A four-wheeled rocking frame in our rover's leg needs its inner side plate, which also limits how far the frame tips. Datum: the frame's pivot, x forward, z up, angles from forward through up, mm. The plate turns on a 5 mm bush, 3.4 long between clamped faces.

Axles are at (-46, -46) and (46, -46), each with a gear motor pointing at the pivot. The motors are already located and screwed from the far side. The plate is lowered over their four M3 screw ends, which stand in pairs 17.5 apart, 20.5 from each axle. A hook 1.2 proud of each case sits 32 from the axle. Hubs of 8.7 diameter turn round the axles.

A fixed 5 mm pin stands 19 from the pivot, at 150 degrees when the frame is level. It must stop the frame when the front has risen 25 degrees or the rear 19, against 33 N. We build 1,000 a year.

The pin stays still while the frame turns, so the stop can be a curved slot in the plate itself and needs no further piece. Laser cutting from 3 mm acrylic makes it with the outline.

The slot is 5.8 mm wide on a 19 mm radius. Its ends meet the pin at 125 and 169 degrees, which gives the 25 and 19 degrees of travel. A lobe beside the pivot carries it, with 3.1 mm of sheet along the slot's outer side and 3.5 mm behind each end. The pin presses an end with 33 / (5 x 3) = 2.2 MPa.

Since the motors are located from the other side, there are no peg holes. The screw holes are 3.4 mm, so that the plate drops over four screws at once. The limbs are 26 mm wide, with 27 x 13 mm windows for the hooks and 10.4 mm holes for the hubs. The pivot hole is 5.25 mm.

The part in OpenSCAD (millimetres):

```openscad
// Inner bogie, drawn flat: the origin is the frame's pivot (the knee), x is forward, y is up (the datum's z) and the sheet's thickness lies along z. The middle leg is the frame's rear one.

$fn = 96;

SHEET = 3;  // extruded acrylic to ISO 7823-2, 2.85 to 3.15 thick
M3_WIDE_HOLE = 3.4;  // ISO 273 medium
MOTOR_SCREW_X = 20.5;
MOTOR_SCREW_PITCH = 17.5;
LEG_W = 26;
LEG_TIP_R = 9;
LEG_TAPER = 16;
HUB_HOLE = 10.4;
MOTOR_WINDOW_FROM = 25;
MOTOR_WINDOW_L = 27;
MOTOR_WINDOW_W = 13;
LEG_SLOPE = 45;
BOGIE_LEG = 65;
MIDDLE_LIFT = 19;  // the bogie's travel from level
FRONT_LIFT = 25;
STOP_RADIUS = 19;  // the bogie's stop, from the knee
STOP_ANGLE = 150;
STOP_RIM = 6;
STOP_PLAY = 0.8;  // across the stops' slots
BUSH_D = 5;
PIVOT_HOLE = 5.25;
eps = 0.01;

function polar(radius, angle, centre = [0, 0]) = centre + radius * [cos(angle), sin(angle)];

// from the knee
MIDDLE_LEG = 180 + LEG_SLOPE;
FRONT_LEG = -LEG_SLOPE;

first = STOP_ANGLE - FRONT_LIFT;
last = STOP_ANGLE + MIDDLE_LIFT;

// Rounds the inner corners only.
module fillet(r) {
    offset(r = -r) offset(delta = r) children();
}

// Puts a limb's axle in place, with +x towards the knee.
module on_leg(angle) {
    translate(polar(BOGIE_LEG, angle)) rotate(angle + 180) children();
}

// A limb from its axle at the origin along +x.
module leg_outline(length) {
    hull() {
        circle(LEG_TIP_R);
        translate([LEG_TAPER, -LEG_W / 2]) square([length - LEG_TAPER, LEG_W]);
    }
}

// For a TT gear motor that lies from its axle at the origin along +x. The plate drops over its screws.
module motor_cutouts() {
    circle(d = HUB_HOLE);
    for (side = [-1, 1])
        translate([MOTOR_SCREW_X, side * MOTOR_SCREW_PITCH / 2]) circle(d = M3_WIDE_HOLE);
    translate([MOTOR_WINDOW_FROM + MOTOR_WINDOW_L / 2, 0])
        offset(r = 1) offset(delta = -1)
            square([MOTOR_WINDOW_L, MOTOR_WINDOW_W], center = true);
}

// Two limbs at a right angle; the knee is the origin.
module bogie_outline() {
    fillet(2) {
        circle(LEG_W / 2);
        for (angle = [MIDDLE_LEG, FRONT_LEG])
            on_leg(angle) leg_outline(BOGIE_LEG);
    }
}

// A slot about the origin in which a pin runs from one angle to the other, and no further.
module arc_slot(radius, start, end, width, pin) {
    play = (width - pin) / 2 / radius * 180 / PI;
    from = start + play;
    to = end - play;
    steps = 32;
    polygon(concat(
        [for (i = [0 : steps]) polar(radius + width / 2, from + (to - from) * i / steps)],
        [for (i = [steps : -1 : 0]) polar(radius - width / 2, from + (to - from) * i / steps)]
    ));
    for (angle = [from, to])
        rotate(angle) translate([radius, 0]) circle(d = width);
}

module outline() {
    difference() {
        union() {
            bogie_outline();

            // lobe for the bogie's stops
            arc_slot(STOP_RADIUS, first, last, 2 * STOP_RIM, 2 * STOP_RIM);
            polygon([
                polar(LEG_W / 2 - 4, first - 40),
                polar(STOP_RIM, first - 90, polar(STOP_RADIUS, first)),
                polar(STOP_RADIUS, first),
                polar(STOP_RADIUS, last),
                polar(LEG_W / 2 - 4, last)
            ]);

            // the lobe's corner with the middle leg
            fillet(1) {
                on_leg(MIDDLE_LEG) leg_outline(BOGIE_LEG);
                rotate(last) translate([STOP_RADIUS, 0]) circle(STOP_RIM);
            }
        }
        for (angle = [MIDDLE_LEG, FRONT_LEG])
            on_leg(angle) motor_cutouts();
        circle(d = PIVOT_HOLE);
        arc_slot(STOP_RADIUS, first, last, BUSH_D + STOP_PLAY, BUSH_D);
    }
}

linear_extrude(SHEET) outline();
```
